Design the fixed surround at the left end of a plate sampler's clear hood. It covers the probe's drive and stays on when the hood is lifted off. One per instrument, 300 a year.

Datum: the foot of the housing's left wall; x right, y rear, z up.

- That wall leans in 2.5° and rises to z = 164. The housing's front wall has its foot at y = -130, and left of x = 43 it steps back to y = -98. A ledge at z = 112 runs along the housing's front and rear, but not along the left wall.
- The hood's open edge is at x = 68. Its outside there spans y = -125 to 145 at the ledge and reaches z = 264. The front curves back on an arc through y = -116 at z = 190 and y = -90 at z = 270, the rear leans in 2.5°, and the top is part of a sphere of radius 900 about (151, 0, -632), with 8 mm edges. The two surfaces should run on as one, and the hood lifts straight up.
- The drive's column fills x = 14 to 64 up to z = 208.5, and moves between y = -28 and 99. An arm on it rises at x = 54 to 64 to z = 227.
- Keep open in the left wall: a tower at y = -30 to 30 up to z = 152, and a syringe window at y = -85 to -38 up to z = 145.

It is wiped with dilute bleach and carries no load.

The surround has to continue the hood's surface, so it is vacuum formed on a tool of the same shape and cut off at x = 67.5. That leaves a 0.5 mm seam, and the hood lifts past without catching. The material is ABS with a 3 mm wall.

Over the column the shell forms a shoulder at z = 213. Its inside is at 210, 1.5 mm above the column. Further right the wall steps up at about x = 49 to the hood's full height, which makes room for the rising arm.

The left wall laps the housing's wall with a 0.1 mm gap for adhesive and follows its 2.5° lean, which also releases the part from the tool. One notch, from y = -86 to 84 and up to z = 159, clears tower and syringe window together. It is routed after forming, with 4.5 mm corners. The bond lies behind the notch, on about 42 x 48 mm, and in a strip 1 mm high above it. In front of the notch the housing's round corner is at least 2.8 mm away, so no adhesive goes there. The 2000 mm² behind the notch are ample for a part that carries only its own weight.

The model, in FreeCAD:

```python
"""Cowl. The black surround that closes the hood's left end and stays on the housing."""

import math
import FreeCAD as App
import Part
from FreeCAD import Vector


def tan(degrees):
    return math.tan(math.radians(degrees))


def about(middle, size):
    return middle - size / 2, middle + size / 2


HEIGHT = 590
WALL = 3
TRIM_R = 4.5
TOOL_EASE = 0.75  # a forming tool's edges are so much rounder than the wall leaves them
GLUE_LINE = 0.1
SAMPLER_L, SAMPLER_FRONT, SAMPLER_DRAFT = 323, -130, 2.5
SAMPLER_BACK = 150
STEP_X, STEP_Y = 43, -98  # left of this x the housing's front wall steps back to this y
LEDGE_Z = 112
HOOD_APEX, HOOD_DOME_R, HOOD_EDGE_R = (151, 0, 268), 900, 8
HOOD_FRONT = ((-116, 190), (-90, 270))  # the front curves back through these
HOOD_RIGHT = ((313, 190), (301, 270))
HOOD_LAP = WALL + GLUE_LINE  # the cowl's left wall is bonded to the housing's left wall
COWL_X = 67.5
SHOULDER_Z, HOOD_NOTCH_Y, HOOD_NOTCH_Z = 213, (-86, 84), 159


def block(x, y, z):
    """A box between three spans."""
    return Part.makeBox(x[1] - x[0], y[1] - y[0], z[1] - z[0], Vector(x[0], y[0], z[0]))


def outline(curve, corners):
    """A face between an arc through three points and the straight lines that close it."""
    arc = Part.Arc(*curve).toShape()
    lines = Part.makePolygon([curve[2], *corners, curve[0]])
    return Part.Face(Part.Wire([arc] + lines.Edges))


def eased(radius, wall):
    return radius - wall + (TOOL_EASE if wall else 0)


def mound(x, y, z, corner, edge, draft, wall=0):
    """A drafted block with round corners and a round top edge. With a wall: the room inside it, open below."""
    lean, below = tan(draft), 10 if wall else 0
    grow = below * lean - wall
    bottom, top = z[0] - below, z[1] - wall
    x0, x1 = x[0] - grow, x[1] + grow
    y0, y1 = y[0] - grow, y[1] + grow
    inset = (top - bottom) * lean
    # a wedge narrows along its y, so it is drawn lying down and then stood up
    body = Part.makeWedge(x0, bottom, -y1, -y1 + inset, x0 + inset,
                          x1, top, -y0, -y0 - inset, x1 - inset)
    body = body.rotated(Vector(0, 0, 0), Vector(1, 0, 0), 90)
    body = body.makeFillet(corner - wall, [e for e in body.Edges if e.BoundBox.ZLength > 1])
    return body.makeFillet(eased(edge, wall), [e for e in body.Edges if e.CenterOfMass.z > top - 0.01])


def hood_front(wall, foot):
    return [(SAMPLER_FRONT + foot * tan(SAMPLER_DRAFT) + wall, foot), *[(y + wall, z) for y, z in HOOD_FRONT]]


def hood_body(wall=0):
    """Hood and cowl before they are trimmed; with a wall, the tool that forms both."""
    lean, foot = tan(SAMPLER_DRAFT), LEDGE_Z - (10 if wall else 0)
    back = lambda z: SAMPLER_BACK - z * lean - wall
    left = lambda z: STEP_X + z * lean - HOOD_LAP + wall

    top = HOOD_FRONT[1][1]
    side = outline([Vector(0, y, z) for y, z in hood_front(wall, foot)],
                   [Vector(0, back(top), top), Vector(0, back(foot), foot)])
    body = side.extrude(Vector(SAMPLER_L, 0, 0))

    top = HOOD_RIGHT[1][1]
    right = [(SAMPLER_L - foot * lean - wall, foot), *[(x - wall, z) for x, z in HOOD_RIGHT]]
    front = outline([Vector(x, -SAMPLER_BACK, z) for x, z in right],
                    [Vector(left(top), -SAMPLER_BACK, top), Vector(left(foot), -SAMPLER_BACK, foot)])
    body = body.common(front.extrude(Vector(0, 2 * SAMPLER_BACK, 0)))

    # the dome's poles lie along y, clear of the hood
    centre = Vector(*HOOD_APEX) - Vector(0, 0, HOOD_DOME_R)
    body = body.common(Part.makeSphere(HOOD_DOME_R - wall, centre, Vector(0, -1, 0))).removeSplitter()
    body = body.makeFillet(HOOD_EDGE_R - wall, [e for e in body.Edges if e.CenterOfMass.z > foot + 1])

    edge = LEDGE_Z * lean
    shoulder = mound((edge - HOOD_LAP, STEP_X + 40), (STEP_Y + edge - WALL, SAMPLER_BACK - edge),
                     (LEDGE_Z, SHOULDER_Z), HOOD_EDGE_R, HOOD_EDGE_R - 2, SAMPLER_DRAFT, wall)
    return body.fuse(shoulder).removeSplitter()


cowl = hood_body().cut(hood_body(WALL))
cowl = cowl.cut(block((COWL_X, SAMPLER_L), about(0, 3 * SAMPLER_BACK), (0, HEIGHT)))
notch = block((-10, 20), HOOD_NOTCH_Y, (LEDGE_Z - 20, HOOD_NOTCH_Z))
notch = notch.makeFillet(TRIM_R, [e for e in notch.Edges if e.BoundBox.XLength > 1])
cowl = cowl.cut(notch)  # clears the pump and the tower

result = cowl.removeSplitter()
Part.show(result)
```
